- Flexible joint in the air duct of a leaf blower: the user bends it to aim the nozzle up, down and sideways.
- Upstream: a plastic spigot 96 mm across. Downstream: a tube 75.4 mm across. Each offers 26 mm of straight length, then a bead 0.8 mm high that lies inside this part.
- Distance between the two straight lengths: 237 mm along the middle. In the user's hand the joint hangs in a 12° bend; from there it moves 45° either way.
- Each end is held by a worm-drive hose clip 9 mm wide.
- Air at 0.05 bar and about 0.29 m3/s; the duct must stay open when bent.
- Sun, rain, -10 to 40 °C.
- 30,000 a year.

The worst bend is 12 + 45 = 57°. At the folds' 56 mm radius the inside of the bend shortens by 56 × 0.995 = 56 mm. Fourteen folds share that, 4 mm out of each 15.5 mm pitch, so they do not close up.

LDPE is soft enough to fold by hand and stays so in the cold. Blow moulding makes the whole part at once with a 1.2 mm wall. The folds are 9 mm deep with sloping flanks, which the parison can follow without thinning badly at the crests. Toward the small end the folds shrink a little, to lead into the narrower cuff.

The two cuffs are 26 mm long and drawn 0.08 mm smaller than their spigots. A blown bore varies by several times that, so some cuffs sit loose until the clips are closed. The clip then holds the cuff behind the bead.

I blow it in its 12° bend, so the user's hand does not work against it at rest. Both cuffs come out of the mould closed, and their ends are trimmed off square.

The model, in FreeCAD:

```python
"""Bellows."""

from math import radians
import FreeCAD as App
import Part
from FreeCAD import Vector

CUFF_L, CUFF_R, BELLOWS_WALL, BELLOWS_R, FOLDS, FOLD_PITCH, FOLD_DEPTH, BELLOWS_L, BELLOWS_BEND = 26, 48, 1.2, 56, 14, 15.5, 9, 237, 12
CUFF_WALL = BELLOWS_WALL - 0.04  # the cuffs are a little tight
BEAD_H = 0.8
TUBE_R = 38.5
TUBE_CUFF_R = TUBE_R - BEAD_H


def bent(radius, angle):
    """The place after a bend of that radius toward +Y."""
    return App.Placement(Vector(0, 0, 0), App.Rotation(Vector(1, 0, 0), -angle), Vector(0, radius, 0))


def bellows_body(inset, past=0):
    """Drawn with the slight bend in which it hangs."""
    def ring(z, r):
        arc = min(max(z, 0), BELLOWS_L)
        place = bent(BELLOWS_L / radians(BELLOWS_BEND), BELLOWS_BEND * arc / BELLOWS_L)
        wire = Part.Wire(Part.makeCircle(r))
        wire.Placement = place * App.Placement(Vector(0, 0, z - arc), App.Rotation(Vector(0, 0, 1), -90))
        return wire

    big, small, root = CUFF_R + CUFF_WALL, TUBE_CUFF_R + CUFF_WALL, BELLOWS_R - FOLD_DEPTH
    fold = [(0.1, root), (0.4, BELLOWS_R), (0.6, BELLOWS_R), (0.9, root)]
    side = [(-CUFF_L - past, big), (0, big)]
    side += [((k + f) * FOLD_PITCH, r - 5 * (k / FOLDS) ** 4) for k in range(FOLDS) for f, r in fold][1:]
    side += [(BELLOWS_L, small), (BELLOWS_L + CUFF_L + past, small)]
    side = [Vector(x, y, 0) for x, y in side]
    ways = [(b - a).normalize() for a, b in zip(side, side[1:])]
    side = [p + (a + b).cross(Vector(0, 0, 1)) * (inset / (1 + a.dot(b))) for p, a, b in zip(side, ways[:1] + ways, ways + ways[-1:])]
    return Part.makeLoft([ring(p.x, p.y) for p in side], True, True)


result = bellows_body(0).cut(bellows_body(BELLOWS_WALL, 1))
Part.show(result)
```
